- Holds a 70 g instrument on a pocket hem up to 4 mm thick, and is opened by the thumb of the same hand.
- Datum, mm: pivot axis; x towards the thumb end, z towards the case.
- Case: flat back at z 2.4. A collar rises to z −0.1 at x 18 and falls to z 0.2 at x 23; it ends the opening stroke.
- Pin: 2 across, between lugs 11.3 apart.
- Spring on the pin: 5.5 across, 6.3 wide. One leg, 12 long, pushes the thumb side away from the case: 103 N·mm closed, 142 open.
- Grip wanted at the jaw: 4 to 5 N.
- Room: nothing below z −10, open or closed.
- Knocks from 1 m falls, 0 to 40 °C.
- Quantity: 30,000 a year.

The spring does the flexing, so the clip should be a stiff lever. I injection mould it in polycarbonate, tough enough for falls, with side pins for the pivot holes.

The jaw sits 23 mm from the pin: 103 / 23 = 4.5 N. The thumb end, 26 mm out, needs 142 / 26 = 5.5 N. The clip rests tilted by 5° and turns 11.4° to the collar, which lifts the jaw about 4.5 mm.

The plate is 2.4 mm thick and just under 11 mm wide, narrowing to about 8 mm at the ends. Its two ears have 2.2 mm holes to turn freely on the pin and run on as ribs, which stiffen it against a pull on the jaw. A seat 0.75 mm deep keeps the spring's leg in place.

A 7 mm wide tooth lets cloth in over its ramp and holds it on its steep face. The tip flares beyond it.

The model, in OpenSCAD:

```openscad
// Pocket clip.

$fn = 96;

BACK = 7.5;
DRAFT = 1.5;
PIVOT_Z = -9.9;
CLIP_TILT = 5;
CLIP_W = 11;
CLIP_END_W = 8;
CLIP_T = 2.4;
CLIP_DROP = 2.4;
THUMB = 26;
JAW = 23;
CLIP_TIP = 29.5;
PIN_D = 2;
PIN_L = 16;
EAR_R = 2.2;
EAR_T = 1.5;
EAR_Y = 4.5;
EAR_FOOT = [-19, 16];
TOOTH = 0.8;
EAR_HOLE = PIN_D + 0.2;
LEG = 12;
SPRING_SEAT = 0.75;
SPRING_SEAT_W = 7;
SPRING_SEAT_X = LEG / 2 - 0.8;
SPRING_SEAT_L = LEG + 3.6;
eps = 0.01;

// Extrudes a side outline, drawn in x and z, by d to each side.
module extrude_side(d) {
    rotate([90, 0, 0]) linear_extrude(2 * d, center = true) children();
}

// A drafted rib along z, length by width at its start.
module rib(x, y, length, width, start, end, draft = 0.5) {
    h = abs(end - start);
    translate([x, y, start])
        mirror([0, 0, end < start ? 1 : 0])
            hull() {
                linear_extrude(eps) square([length, width], center = true);
                translate([0, 0, h - eps])
                    linear_extrude(eps)
                        offset(r = h * tan(draft)) square([length, width], center = true);
            }
}

// Side outline of a lug or ear round the pivot; its foot lies in the wall at z = root.
module eye(foot, root, radius) {
    tip = [0, -sign(root) * (radius - 0.1)];
    extrude_side(PIN_L) {
        polygon([[foot[0], root], [foot[1], root], tip]);
        circle(radius);
    }
}

module pin_hole(d) {
    rotate([90, 0, 0]) cylinder(h = 2 * PIN_L, d = d, center = true);
}

// A recess for the coil and one leg; its floor lies that far from the pivot.
module spring_seat(floor_z) {
    rib(SPRING_SEAT_X, 0, SPRING_SEAT_L, SPRING_SEAT_W, floor_z, 0, 1);
}

// Arc of radius r that rounds the corner p between its neighbours a and b.
function fillet(a, p, b, r, steps = 8) =
    let (
        u = (a - p) / norm(a - p),
        v = (b - p) / norm(b - p),
        half = acos(u * v) / 2,
        c = p + (u + v) / norm(u + v) * r / sin(half),
        from = p + u * r / tan(half) - c,
        to = p + v * r / tan(half) - c,
        first = atan2(from[1], from[0]),
        sweep = atan2(cross(from, to), from * to)
    )
    [for (i = [0:steps]) let (t = first + sweep * i / steps) c + r * [cos(t), sin(t)]];

// The clip's inner face from the side: thumb end, jaw and flared tip.
jaw = (-BACK - PIVOT_Z - JAW * sin(CLIP_TILT)) / cos(CLIP_TILT) - TOOTH;
line = [
    [THUMB, -CLIP_DROP],
    [-JAW + 5, -CLIP_DROP],
    [-JAW, jaw],
    [-JAW - 1, jaw - tan(CLIP_TILT)],
    [-CLIP_TIP, -3.4]
];

module side() {
    pts = concat(line, [for (i = [len(line) - 1:-1:0]) line[i] - [0, CLIP_T]]);
    polygon([
        for (i = [0:len(pts) - 1])
            let (x = pts[i][0])
            each (x > -CLIP_TIP + 1 && x < 0
                ? fillet(pts[i - 1], pts[i], pts[i + 1], 0.8)
                : [pts[i]])
    ]);
}

module plan(inset = 0) {
    edge = [
        [THUMB, CLIP_END_W / 2],
        [EAR_FOOT[1], CLIP_W / 2],
        [EAR_FOOT[0], CLIP_W / 2],
        [-CLIP_TIP, CLIP_END_W / 2]
    ];
    offset(r = 2.5 - inset)
        offset(delta = -2.5)
            polygon(concat(edge, [for (i = [len(edge) - 1:-1:0]) [edge[i][0], -edge[i][1]]]));
}

module drafted_plan(top, depth) {
    hull() {
        translate([0, 0, top - eps]) linear_extrude(eps) plan();
        translate([0, 0, top - depth]) linear_extrude(eps) plan(depth * tan(DRAFT));
    }
}

// the tooth lets cloth in over its ramp and holds it on its steep face
module tooth() {
    p0 = line[2];
    p1 = line[3];
    extrude_side(3.5)
        polygon([
            p0 + [0, TOOTH],
            p0 + [-0.5, TOOTH - 0.05],
            p1 + [-2, -1.3],
            p0 + [0.15, -0.6]
        ]);
}

module clip() {
    difference() {
        union() {
            intersection() {
                extrude_side(CLIP_W) side();
                drafted_plan(0.6, 7);
            }
            for (s = [1, -1]) // the ears run on as ribs, against a pull on the jaw
                intersection() {
                    rib(0, s * EAR_Y, 40, EAR_T, EAR_R + 0.1, -3);
                    eye(EAR_FOOT, -2.9, EAR_R);
                }
            tooth();
        }
        pin_hole(EAR_HOLE);
        spring_seat(-CLIP_DROP - SPRING_SEAT);
    }
}

clip();
```
